The battery and electronics of a pool robot lie in a plastic box. This seal closes its lid.

- The groove in the box's rim is 3.8 mm wide, narrowing to 3.6 at its floor, and 2.3 mm deep. Its centre line is a rectangle of 238.4 x 127.3 mm with corners of 7.4 mm radius.
- The lid is flat and comes down on to the rim, held by sixteen screws outside the groove, at most 61 mm apart.
- Leak test: 0.5 bar from inside, which may lift the lid by up to 0.44 mm between screws. In use: 0.25 bar from outside.
- The box may be opened for repair and closed again.
- 20,000 a year.

The lid's lift in the test decides the height. A cord 3.1 high in a groove of 2.3 is squeezed by 0.8, about a quarter. When the lid lifts by 0.44, 0.36 of that remains, before tolerances.

The width must leave the rubber somewhere to go. At 2.5 wide with edges rounded to 1.1, the section is 6.7 mm², against some 8.6 mm² in the groove. Squeezed, it spreads to about 2.9 on average, and to 3.4 at most where its sides bulge. That still leaves room at the sides, so the screws don't have to crush a full groove.

I mould it as a closed ring to the groove's own outline. Cord from a roll would need a joint, which is where it would leak, and would pull out of the tight corners. Silicone is soft and takes little set, so it can be used again after a repair.

The part in OpenSCAD (millimetres):

```openscad
/* Box gasket. Drawn free; the lid squeezes it by a quarter.
   z = 0 on the groove's floor, z up; the middle of the ring lies at x = 0, y = -77.75. */

$fn = 96;

BOX_HALF = 118.8;
BOX_FRONT = -14.5;
BOX_REAR = -141;
CORD = [2.5, 3.1];
CORD_FILLET = 1.1;

// The points of a rectangle with corners of radius r, counterclockwise.
function rounded(x0, x1, y0, y1, r) = [
    for (corner = [0:3], step = [0:$fn / 4])
        let (a = 90 * corner + 360 * step / $fn)
        [(corner == 0 || corner == 3 ? x1 - r : x0 + r) + r * cos(a),
         (corner < 2 ? y1 - r : y0 + r) + r * sin(a)]
];

function box_outline(more) =
    rounded(-BOX_HALF - more, BOX_HALF + more, BOX_REAR - more, BOX_FRONT + more, 7 + more);

// The gasket's path, over the outer face of the box's wall.
module box_ring(wide, high, r) {
    middle = 0.4;
    // x is the distance out from the box's outline, y the height
    section = rounded(middle - wide / 2, middle + wide / 2, 0, high, r);
    n = len(section);
    m = len(box_outline(middle));

    polyhedron(
        points = [for (s = section) for (p = box_outline(s[0])) [p[0], p[1], s[1]]],
        faces = [
            for (j = [0:n - 1], i = [0:m - 1])
                let (j1 = (j + 1) % n, i1 = (i + 1) % m)
                [j * m + i, j1 * m + i, j1 * m + i1, j * m + i1]
        ],
        convexity = 4
    );
}

box_ring(CORD[0], CORD[1], CORD_FILLET);
```
